The top cover of a warehouse robot is a flat deck that rests on posts. Four of them, 2,000 a year, stand on the ledges over the drive wheels.

What the post has to do:
- Hold the deck's underside 66.5 mm above the ledge.
- Stand in an M6 thread in the ledge, which is 5 mm steel with free space below.
- Take an M4 × 12 countersunk screw from above, through the 4 mm deck.
- Come out with a spanner during service, so that a panel beside it can slide out.
- Carry its share of a 3 kg deck, and a hand leaned on it.

The side cover's upright wall is 34 mm from the post's axis, and its rounded top edge comes in to 17 mm beside the post's head. Indoor use.

The load is slight, so length accuracy and easy removal decide the shape. I turn the post from hexagon bar of 6061-T6, 14 mm across flats. The bar's own flats take the spanner, so nothing has to be milled, and its corners stay well clear of the side cover.

The foot has an M6 stud 8 mm long, turned in one piece with the post. A relief groove 1.5 mm long under the shoulder lets the post seat flat on the ledge. The stud goes right through the 5 mm plate and engages 3.5 mm of its thread.

The head is tapped M4, 12 mm deep, with the drill going to 16 mm. The deck's screw reaches 8 mm into it, two diameters, which suits a thread in aluminium that's opened at every service. Length from shoulder to head is 66.5 mm. The metal needs no coating indoors.

CAD program (CadQuery, mm):

```python
"""Short post."""

import math

import cadquery as cq

SHELL_TOP = 286
DECK_Z = SHELL_TOP + 0.5
POST_AF = 14
POST_STUD = 8
FENDER_TOP = 220

length = DECK_Z - FENDER_TOP

stud = (
    cq.Workplane("XZ")
    .polyline([(0, -POST_STUD), (2.3, -POST_STUD), (3, 0.7 - POST_STUD), (3, -1.5), (2.3, -1.5), (2.3, 0), (0, 0)])
    .close()
    .revolve(360, (0, 0, 0), (0, 1, 0))
)

result = (
    cq.Workplane("XY")
    .polygon(6, POST_AF / math.cos(math.radians(30)))
    .extrude(length)
    .union(stud)
    .faces(">Z").workplane().hole(4, 12)
    .faces(">Z").workplane().hole(3.3, 16)
)
```
